At the end of a six-axis service arm, this piece turns with the last joint, carries the tool and houses a small circuit board. Heights run from the tool face toward the arm.
- Tool side: ISO 9409-1-50-4-M6, with the dowel hole at 180°. The cup fork's rim, 67 mm inside, reaches round the face up to 6 mm.
- Arm side: a spigot 63.92 mm across ends at 27 mm. It has eight M3 threads at 32.25 mm, the first 22.5° from x, and a 3.1 mm slot on +x for a 3 mm dowel.
- A rubber band grips a 71 mm diameter from 28 mm up; the joint's housing starts at 38 mm.
- A 3 mm mastering gauge slides in at 180°, in front of the joint's face.
- Board: 52 mm across, two M2.5 screws on a 40 mm circle, 3 mm spacers.
- An M8 panel socket with an M12 × 1 thread, 8 mm long, and a 14 mm flange faces sideways at 135°.
- Payload 2 kg, peak torque 36 Nm, splashes.
- Yearly need: 1,000.

Tool changes wear the face, and its pilots must run true to the arm's spigot. I turn the flange from 6061-T6 bar, drill and tap it, mill its slot, and anodise it.

The face has the standard 63 mm outside and a 31.5 mm recess, 6.5 mm deep. Round the recess 12 mm of metal takes M6 holes 9.6 mm deep without breaking into the board's room. A bottoming tap leaves about 7.6 mm of full thread in them, so a tool's screws may reach in 7.5 mm at most. At 36 Nm each of the four bolts carries 360 N. The body steps out to 77 mm and is hollowed to 58 mm, which clears the 52 mm board.

That leaves a 9.5 mm side wall, enough for the socket's thread. A 15 mm spot face, 1 mm deep, gives its flange a flat seat on the round side. The sleeve has a 64 mm bore, eight countersunk holes and a pressed dowel's hole. An open slot 3 mm wide lets the gauge go in from the side and slide up to the joint.

The model, in build123d:

```python
"""Tool flange. Its z points toward the arm; z = 0 is the sleeve's root, 28 mm above the tool face."""

import math
from dataclasses import dataclass
from functools import cache
from build123d import *

LEAD_IN = 0.5
M3_CLEAR = 3.4
M3_SINK = 7.1
BAND = 10
SEAM_GAP = 0.5
SLEEVE_WALL = 3.5  # the sleeve lies under the band
SLEEVE = BAND - SEAM_GAP
SEAM_SCREW_AT = 4.25
INDEX_SCREW_AT = -3.25
GAUGE_ANGLE = 180
GAUGE_D = 3
GAUGE_SLOT = 6.5  # the sleeve stands in front of a notch in the joint's housing, so it has an open slot: the gauge goes in from the side and slides up into the notch
INDEX_PIN, DOWEL_PRESS = 3, 0.02
BAND_STRETCH = 1


@dataclass(frozen=True)
class Seam:
    """A spigot in a sleeve. Its z runs out of the sleeve from the sleeve's root; the dowel or screw that clocks it lies on its +x."""
    r: float
    bore: float
    depth: float
    screws: int
    gauge: str = ""  # a turning seam has a "hole" or a "slot" for the mastering gauge
    gauge_angle: float = GAUGE_ANGLE

    angles = property(lambda s: [360 / s.screws * (k + 0.5) for k in range(s.screws)])
    floor = property(lambda s: BAND - s.depth)
    sleeve_r = property(lambda s: s.r + SLEEVE_WALL)
    deep = property(lambda s: s.floor < INDEX_SCREW_AT)  # deep ones are clocked by a screw, the others by a dowel
    slot_w = property(lambda s: 3.6 if s.deep else 3.1)
    slot_l = property(lambda s: 8 if s.deep else 7.5)
    grip_r = property(lambda s: s.sleeve_r - BAND_STRETCH)


SEAM_14 = Seam(32, 26, 11, 8, "slot")
TOOL_R, TOOL_SHOULDER, TOOL_FACE, TOOL_FLOOR, TOOL_ROOM_R = 38.5, -22, -28, -16, 29
ISO_BOSS_R, ISO_RECESS_R, ISO_RECESS, ISO_BOLT_R, ISO_BOLTS, ISO_DOWEL = 31.5, 15.75, 6.5, 25, (45, 135, 225, 315), 6
ISO_DOWEL_ANGLE = 180
TOOL_SOCKET_AT = -9.5
TOOL_SOCKET_ANGLE = 135
TOOL_SPOT_D = 15
TOOL_SPOT = 1
TOOL_SOCKET_THREAD = 12
TOOL_BOARD_SCREW_R = 20
TOOL_BOARD_SCREWS = (90, 270)
LOW = (Align.CENTER, Align.CENTER, Align.MIN)
HIGH = (Align.CENTER, Align.CENTER, Align.MAX)


def tan(degrees):
    return math.tan(math.radians(degrees))


def polar(r, angle, z=0):
    return r * math.cos(math.radians(angle)), r * math.sin(math.radians(angle)), z


def circle_of(r, angles, z=0):
    return [polar(r, a, z) for a in angles]


def radial(r, angles, z):
    """Places on a round face, with z pointing outward."""
    return [Rot(0, 0, a) * Pos(r, 0, z) * Rot(0, 90, 0) for a in angles]


def chamfered(corners):
    """The points of an outline whose corners are (r, z), or (r, z, chamfer)."""
    points = []
    for before, here, after in zip([corners[-1], *corners], corners, [*corners[1:], corners[0]]):
        if len(here) == 3:
            for other in (before, after):
                share = here[2] / math.dist(here[:2], other[:2])
                points.append((here[0] + (other[0] - here[0]) * share, here[1] + (other[1] - here[1]) * share))
        else:
            points.append(here[:2])
    return points


def section(*corners, at=Location()):
    """A half section to revolve. A corner is (r, z), (r, z, chamfer) or (r, z, "R", radius)."""
    with BuildSketch(Plane(at * Plane.XZ.location)) as sketch:
        Polygon(*chamfered(corners), align=None)
        for r, z, _, radius in (c for c in corners if len(c) == 4):
            fillet(sketch.vertices().sort_by_distance((r, z, 0))[0], radius)
    return sketch.sketch


def bore(places, d, depth, point=False, above=0):
    """Holes down from the places; a blind one ends in the drill's point."""
    with Locations(*places), Locations((0, 0, -depth)):
        Cylinder(d / 2, depth + above, align=LOW, mode=Mode.SUBTRACT)
        if point:
            Cone(0, d / 2, d / 2 / tan(59), align=HIGH, mode=Mode.SUBTRACT)


def cross_bore(places, d, depth, point=False):
    bore(places, d, depth, point, above=0.3)


def countersink(places, clear, sink, depth):
    cross_bore(places, clear, depth)
    with Locations(*places), Locations((0, 0, (clear - sink) / 2)):
        Cone(clear / 2, sink / 2 + 1, (sink - clear) / 2 + 1, align=LOW, mode=Mode.SUBTRACT)


def sleeve_outline(seam):
    """From the sleeve's root, over its end, to the corner of its floor."""
    return [(seam.sleeve_r, 0), (seam.sleeve_r, SLEEVE), (seam.r, SLEEVE, LEAD_IN), (seam.r, seam.floor)]


def drill_sleeve(seam, edge_r, at):
    countersink([at * p for p in radial(seam.sleeve_r, seam.angles, SEAM_SCREW_AT)], M3_CLEAR, M3_SINK, SLEEVE_WALL + 1)
    if seam.deep:
        cross_bore([at * p for p in radial(edge_r, [0], INDEX_SCREW_AT)], 3, edge_r - seam.r + 1)
    else:
        cross_bore([at * p for p in radial(seam.sleeve_r, [0], SEAM_SCREW_AT)], INDEX_PIN - DOWEL_PRESS, SLEEVE_WALL + 1)
    if seam.gauge == "hole":
        cross_bore([at * p for p in radial(seam.sleeve_r, [seam.gauge_angle], SEAM_SCREW_AT)], GAUGE_D, SLEEVE_WALL + 1)
    if seam.gauge == "slot":
        with Locations(at * Rot(0, 0, seam.gauge_angle) * Pos(seam.r + SLEEVE_WALL / 2, 0, SLEEVE - GAUGE_SLOT)):
            Box(SLEEVE_WALL + 1, GAUGE_D, BAND, align=LOW, mode=Mode.SUBTRACT)


def tool_flange_outline():
    return [(0, TOOL_FACE + ISO_RECESS), (ISO_RECESS_R, TOOL_FACE + ISO_RECESS), (ISO_RECESS_R, TOOL_FACE, LEAD_IN), (ISO_BOSS_R, TOOL_FACE, LEAD_IN), (ISO_BOSS_R, TOOL_SHOULDER),
            (TOOL_R, TOOL_SHOULDER, 1), (TOOL_R, 0), *sleeve_outline(SEAM_14), (TOOL_ROOM_R, SEAM_14.floor), (TOOL_ROOM_R, TOOL_FLOOR), (0, TOOL_FLOOR)]


ISO_THREAD_DEPTH, ISO_DOWEL_DEPTH, TOOL_BOARD_DEPTH = 9.6, 7, 7
TOOL_SOCKET_SIDE = radial(TOOL_R, [TOOL_SOCKET_ANGLE], TOOL_SOCKET_AT)[0]


@cache
def make_tool_flange():
    from_face = lambda angles: [Pos(p) * Rot(180, 0, 0) for p in circle_of(ISO_BOLT_R, angles, TOOL_FACE)]
    with BuildPart() as flange:
        revolve(section(*tool_flange_outline()), Axis.Z)
        bore(from_face(ISO_BOLTS), 6, ISO_THREAD_DEPTH, point=True)
        bore(from_face([ISO_DOWEL_ANGLE]), ISO_DOWEL, ISO_DOWEL_DEPTH, point=True)
        bore(circle_of(TOOL_BOARD_SCREW_R, TOOL_BOARD_SCREWS, TOOL_FLOOR), 2.5, TOOL_BOARD_DEPTH, point=True)
        cross_bore([TOOL_SOCKET_SIDE], TOOL_SPOT_D, TOOL_SPOT)
        cross_bore([TOOL_SOCKET_SIDE], TOOL_SOCKET_THREAD, TOOL_R - TOOL_ROOM_R + 1)
        drill_sleeve(SEAM_14, TOOL_R, Location())
    return flange.part


result = make_tool_flange()
```
